Hold a limit switch over the cam on each leg of a cart's bumper; 800 brackets a year. From the chassis's front wall, the cart's centre line and the floor: the switch's front face stands 171 mm ahead of the wall, and its two M4 holes lie 20 mm apart, level, centred 218 mm out and 95 mm up. The switch must shift 3 mm either way sideways, to centre its roller in the cam's vee. The vee's 30° flanks push the roller up with about 20 N, and 1.3 mm of rise opens the switch. The cam's top is 50 mm above the floor, and the bumper leg's inner face 267 mm out. The front tyres sweep a circle of 168 mm radius about a kingpin on the centre line, 205 mm ahead of the wall.

A sideways push moves the switch off its vee, so stiffness decides the thickness. On a 30° flank, 20 N upward brings 20 × tan 30° = 12 N sideways. An arm 171 mm long, 70 mm high and 4 mm thick yields 12 × 171³ / (3 × 210,000 × 373) = 0.26 mm. The leg must move 1.3 / tan 30° = 2.3 mm to open the switch, so this is small; 3 mm sheet would yield 0.6 mm.

The bracket is an L of S235, laser-cut with one fold and welded to the wall by its end. The arm runs 186 mm from the centre line, about 20 mm clear of the tyres' circle. The flange ends at 238 mm, well inside the bumper leg. Its lower edge is 60 mm above the floor, over the cam. Two level slots, 4.5 mm wide with 6 mm between end centres, give the 3 mm each way.

The model, in CadQuery:

```python
"""Trip bracket. x counts from the cart's centre line; ahead is -y, and the wall's front face lies at y = -417; z = 0 is the height of the switch's holes, 95 above the floor."""

import cadquery as cq

BEND_RADIUS = {1.5: 1.5, 2: 2, 3: 3, 4: 4, 5: 5, 6: 8, 8: 10, 10: 12}  # inside, by sheet thickness
CLEAR = {3: 3.4, 4: 4.5, 5: 5.5, 6: 6.6, 8: 9, 10: 11, 12: 13.5, 16: 17.5}  # clearance holes
FRONT = -417
TRIP_X = 218
TRIP_Y = -580
TRIP_BODY = (30, 16, 58)
TRIP_PITCH = 20
TRIP_BRACKET_T, TRIP_BRACKET_X, TRIP_BRACKET_H, TRIP_SLOT = 4, (186, 238), 70, 6  # each switch is centred on its cam in slots

TRIP_FACE = TRIP_Y - TRIP_BODY[1] / 2

inner, outer = TRIP_BRACKET_X
front = TRIP_FACE - TRIP_BRACKET_T
radius = BEND_RADIUS[TRIP_BRACKET_T]

bracket = (
    cq.Workplane("XY")
    .polyline([
        (inner, FRONT),
        (inner, front),
        (outer, front),
        (outer, TRIP_FACE),
        (inner + TRIP_BRACKET_T, TRIP_FACE),
        (inner + TRIP_BRACKET_T, FRONT),
    ])
    .close()
    .extrude(TRIP_BRACKET_H / 2, both=True)
    .edges("<X and <Y")
    .fillet(radius + TRIP_BRACKET_T)
    .edges(cq.selectors.NearestToPointSelector((inner + TRIP_BRACKET_T, TRIP_FACE, 0)))
    .fillet(radius)
)

slots = (
    cq.Workplane("XZ", origin=(TRIP_X, TRIP_FACE, 0))
    .rarray(TRIP_PITCH, 1, 2, 1)
    .slot2D(TRIP_SLOT + CLEAR[4], CLEAR[4])
    .extrude(TRIP_BRACKET_T)
)

result = bracket.cut(slots)
```
